- Grips the leads of a robot's last motor where they enter the wrist, so that the moving coil outside does not pull on the plugs.
- Datum: the axis of a hollow ring that turns with the wrist; x and z across it.
- The ring's bore is 34.5 mm and 14.5 mm deep. Four screw heads, 4.5 mm across and 2.5 mm high, stand on its floor at 45° to x and z, on a 29.5 mm circle round a 24 mm opening.
- Through it pass a 3.5 mm power lead at (5, 0), a 2.5 mm encoder lead at (−5, 0) and a 4 mm air hose at (4, 8). Their ends already carry plugs, or are pushed in later. The two electric leads are loose, greased cores without a sheath.
- The hose feeds purge air into the wrist, and that air must come back out past the bush.
- Enclosed and purged: no solvent.
- 300 a year.

The leads have plugs on their ends, so they cannot be threaded through plain holes. Each hole has a 0.6 mm slit to the rim; the lead is laid in sideways, and the ring's bore then bars the slit's mouth. The bore takes 1.3 mm off the disc's rim and the three slits are 1.8 mm wide in all, so each stays about 0.2 mm open there, too little for a lead to get out.

The grip comes from small interferences. Each hole is 0.2 mm under its lead, and the disc, 34.9 mm across, is 0.4 mm over the bore. It is 5 mm thick and rests on the screw heads, well within the ring. Grease on the cores would rob the rubber of its friction, so they must be wiped clean where it grips them.

Three 7 mm vents let the purge air return. Together they open 115 mm², nine times the section of a 4 mm bore, so they hardly throttle it.

The shape is flat, so it is cut from rubber sheet and needs no mould. FKM is sound here because solvent does not reach the inside.

The part in CadQuery (millimetres):

```python
"""Wrist bush. Each lead is laid in through a slit, whose mouth the ring's bore bars.

Drawn flat: the program's y is -z across the ring, and the face on the screw heads lies at the program's z = 0.
"""

import math
import cadquery as cq


def pairs(*spots):
    """Each spot and its mirror image in the first coordinate."""
    return [(s * a, b) for a, b in spots for s in (-1, 1)]


SOCKET_Y = 5  # power socket to one side of a servo's middle, encoder socket to the other
HOSE = 4
LEADS = {"P": (3.5, "orange plastic"), "E": (2.5, "green plastic"), "A": (HOSE, "blue plastic")}  # power lead, encoder lead, air hose: diameter, colour
LEAD_GRIP = 0.2
RING_BORE = 34.5
BUSH_T = 5
BUSH_LEADS = {"P": (SOCKET_Y, 0), "E": (-SOCKET_Y, 0), "A": (4, 8)}  # x, z
BUSH_VENT, BUSH_VENTS = 7, pairs((5, -8)) + [(-5, 8)]  # the purge air comes back through these

bush = (
    cq.Workplane("XY")
    .circle((RING_BORE + 2 * LEAD_GRIP) / 2)
    .pushPoints([(x, -z) for x, z in BUSH_VENTS])
    .circle(BUSH_VENT / 2)
    .extrude(BUSH_T)
)
for kind, (x, z) in BUSH_LEADS.items():
    hole = cq.Workplane("XY").center(x, -z).circle((LEADS[kind][0] - LEAD_GRIP) / 2).extrude(BUSH_T)
    slit = (
        cq.Workplane("XY")
        .box(RING_BORE, 0.6, BUSH_T, centered=(False, True, False))
        .rotate((0, 0, 0), (0, 0, 1), math.degrees(math.atan2(-z, x)))
        .translate((x, -z, 0))
    )
    bush = bush.cut(hole).cut(slit)

result = bush
```
